Floor of a benchtop machine: it carries the electrics and passes the machine's weight (90 kg with work) to four feet. Make 300 a year.

Datum: centreline (x), console's nose (y). Space: x ±327, y 65 to 698.

- Side walls, resting on top: M5 at x ±318, y 112, 292, 472, 652.
- Feet M8: x ±280, y 160 and 655.
- Supplies, threaded underneath: two at (±192, 495), M4 at ±75, ±25; one at (-137, 355), M3 at x ±27.5. Screws may enter them by 4 mm (M4) and 2 mm (M3) at most; beyond that they could touch live parts.

From above, M4:
- Drives: x -66, -18, 30, 78; y 310 ±56.
- Contactor: (-50, 515 ±30).
- Fuses: (±48, 450).
- Driver control: (28 ±43, 515).
- Terminals: (±58, 574).
- Clips: x -241; y 160, 270, 380.
- Earth: (-75, 650).

Controller, M3 standoffs: (±85, 182 ±55), (-16, 182 ±44).

The floor is a drilling pattern that must also bear weight. A flat 5052-H32 plate, laser-cut, does both; threads and small holes follow in a jig.

Its thickness is 6 mm. On an uneven bench two feet may carry everything, about 440 N each. The side wall loads the plate 38 mm from the foot's centre, which makes 16,700 N mm. A strip 100 mm wide, less the 9 mm hole, sees 16,700 / (91 x 36 / 6) = 31 MPa, far below yield. The same 6 mm gives an M4 screw more than eight turns, so most units screw down from above without nuts.

The supplies have their threads in their own undersides, so their holes are plain clearance holes for screws from below. So are those for the side walls and feet. Through 6 mm of floor, the supplies take button-head screws M4 x 10 and M3 x 8, and none longer.

The outline is 653 x 632 mm, which leaves 0.5 mm at every edge, so the plate fits between walls that are never quite parallel.

The model, in CadQuery:

```python
"""Floor."""

import cadquery as cq


def both(size):
    return (-size, size)


def grid(xs, ys):
    """Every point that the given coordinates make; each is a number or several."""
    xs, ys = (v if hasattr(v, "__iter__") else (v,) for v in (xs, ys))
    return [(x, y) for x in xs for y in ys]


def row(count, pitch, middle=0):
    return [middle + (k - (count - 1) / 2) * pitch for k in range(count)]


def shifted(points, x=0, y=0):
    return [(a + x, b + y) for a, b in points]


CLEAR = {3: 3.4, 4: 4.5, 5: 5.5, 6: 6.6, 8: 9}
BASE_HALF = 357
BASE_BOTTOM = 10
BASE_FRONT, BASE_REAR = 65, 698
SIDE_W = 30
INSIDE_HALF = BASE_HALF - SIDE_W
FLOOR_Z = BASE_BOTTOM
FLOOR_T = 6
FLOOR_SCREW_X, FLOOR_SCREW_Y = 318, row(4, 180, 382)
FEET = grid(both(280), (160, 655))
CLIP_TAB = 17
SUPPLIES = {"Main supply": ((-192, 495), grid(both(75), both(25)), 4),
            "Driver supply": ((192, 495), grid(both(75), both(25)), 4),
            "Presenter supply": ((-137, 355), grid(both(27.5), 0), 3)}  # place, holes, thread
DRIVES = grid(row(4, 48, 6), 310)
DRIVE_SCREWS = grid(0, both(56))
CONTROLLER_AT = (0, 182)
CONTROLLER_SCREWS = grid(both(85), both(55)) + grid(-16, both(44))
CONTACTOR_AT = (-50, 515)
CONTACTOR_SCREWS = grid(0, both(30))
FUSES_AT = (0, 450)
FUSE_SCREWS = grid(both(48), 0)
CONTROL_AT = (28, 515)
CONTROL_SCREWS = grid(both(43), 0)
STRIP_AT = (0, 574)
STRIP_SCREWS = grid(both(58), 0)
MAINS_LANE = -258  # the leads to and from the rocker are clipped along it
MAINS_CLIPS = grid(MAINS_LANE + CLIP_TAB, row(3, 110, 270))
FLOOR_UNITS = {"Stepper drive": (DRIVES, DRIVE_SCREWS),
               "Contactor": ([CONTACTOR_AT], CONTACTOR_SCREWS),
               "Fuse block": ([FUSES_AT], FUSE_SCREWS),
               "Driver control": ([CONTROL_AT], CONTROL_SCREWS),
               "Terminal strip": ([STRIP_AT], STRIP_SCREWS),
               "Cable clip": (MAINS_CLIPS, [(0, 0)])}  # places, M4 screws
FLOOR_EARTH = (-75, 650)


def drilled(part, points, d):
    """The part with holes right through it at the points."""
    return part.faces(">Z").workplane(origin=(0, 0, 0)).pushPoints(points).hole(d)


part = (
    cq.Workplane("XY", origin=(0, (BASE_FRONT + BASE_REAR) / 2, FLOOR_Z))
    .rect(2 * INSIDE_HALF - 1, BASE_REAR - BASE_FRONT - 1)
    .extrude(FLOOR_T)
)
part = drilled(part, grid(both(FLOOR_SCREW_X), FLOOR_SCREW_Y), CLEAR[5])
part = drilled(part, FEET, CLEAR[8])
part = drilled(part, [FLOOR_EARTH], 4)
for at, holes, m in SUPPLIES.values():
    part = drilled(part, shifted(holes, *at), CLEAR[m])
for units, holes in FLOOR_UNITS.values():
    part = drilled(part, [p for at in units for p in shifted(holes, *at)], 4)
part = drilled(part, shifted(CONTROLLER_SCREWS, *CONTROLLER_AT), 3)

result = part
```
